- Role: carries the crank that lifts a drone's landing leg, and takes its turning from a servo.
- Datum: z = 0 on the shaft's axis, midway between two cheeks.
- Bearings: plain flanged bushes, 8 mm bore, each from 16 to 21.5 mm either side of the datum.
- Servo: a 20 mm disc with its face at z = -26.4 and two M3 threads on a 14 mm circle.
- Crank: an 8 mm bore from z = -15.8 to 15.8, pinned across by a 3 mm spring pin at z = 7. The pin lies at right angles to the line through the disc's threads.
- Loads: 3.2 N m peak from the servo. On landing 1.3 kN presses across the shaft at z = -4, with no torque on the servo.
- Motion: 115 degrees and back, each flight.
- Damp and dirt; 40 a year.

Landing loads must end in the two bushes and not in the servo, so the shaft runs through both and out to z = 21.5. The nearer bush takes about 0.8 kN, which shears the 8 mm section at 16 MPa.

For torque the weak place is the cross hole. There 3.2 N m over about 67 mm³ gives 48 MPa, which 303 stainless carries. It also runs in plain bushes without a coating and does not rust.

The servo end is a 20 mm flange, 2.5 mm thick, drilled 3.4 mm for the disc's two screws. Its front face lies at z = -23.9. That leaves 2.4 mm to the bush, enough for low screw heads. The shaft is 7.96 mm, for a running fit.

It is turned from one bar, flange and all, so the flange stands square to the journals. A jig sets the cross hole to the flange holes.

The part in build123d (millimetres):

```python
"""Crank shaft. z = 0 lies midway between the cheeks. It runs in both, and its flange is screwed to the servo's disc."""

from build123d import *

M3_CLEAR = 3.4
RUNNING_FIT = 0.04  # comes off the pin
LEG_PIN_D = 8
BUSH_FLANGE_T = 1
CRANK_BUSH_L = 5.5
KEY_D = 3
KEY_Y = 7
CHEEK_T = 3
CHEEK_GAP = 34
SERVO_EAR_T = 2.5
DISC_D, DISC_Z, DISC_HOLES, SHAFT_FLANGE_T = 20, (12.1, 15.6), ((-7, 0), (7, 0)), 2.5  # 25-tooth disc horn, M3 on a 14 mm circle
SERVO_SPACER_L = 19.5
SERVO_Y = -CHEEK_GAP / 2 - CHEEK_T - SERVO_SPACER_L - SERVO_EAR_T

r, back, end = (LEG_PIN_D - RUNNING_FIT) / 2, SERVO_Y + DISC_Z[1], CHEEK_GAP / 2 + CRANK_BUSH_L - BUSH_FLANGE_T
with BuildPart() as shaft:
    with BuildSketch(Plane.XZ):
        Polygon((0, back), (DISC_D / 2, back), (DISC_D / 2, back + SHAFT_FLANGE_T), (r, back + SHAFT_FLANGE_T), (r, end - 0.5), (r - 0.5, end), (0, end), align=None)
    revolve(axis=Axis.Z)
    with Locations(*DISC_HOLES):
        Hole(M3_CLEAR / 2)
    with Locations(Plane((0, 0, KEY_Y), z_dir=(0, 1, 0))):
        Hole(KEY_D / 2)

result = shaft.part
```
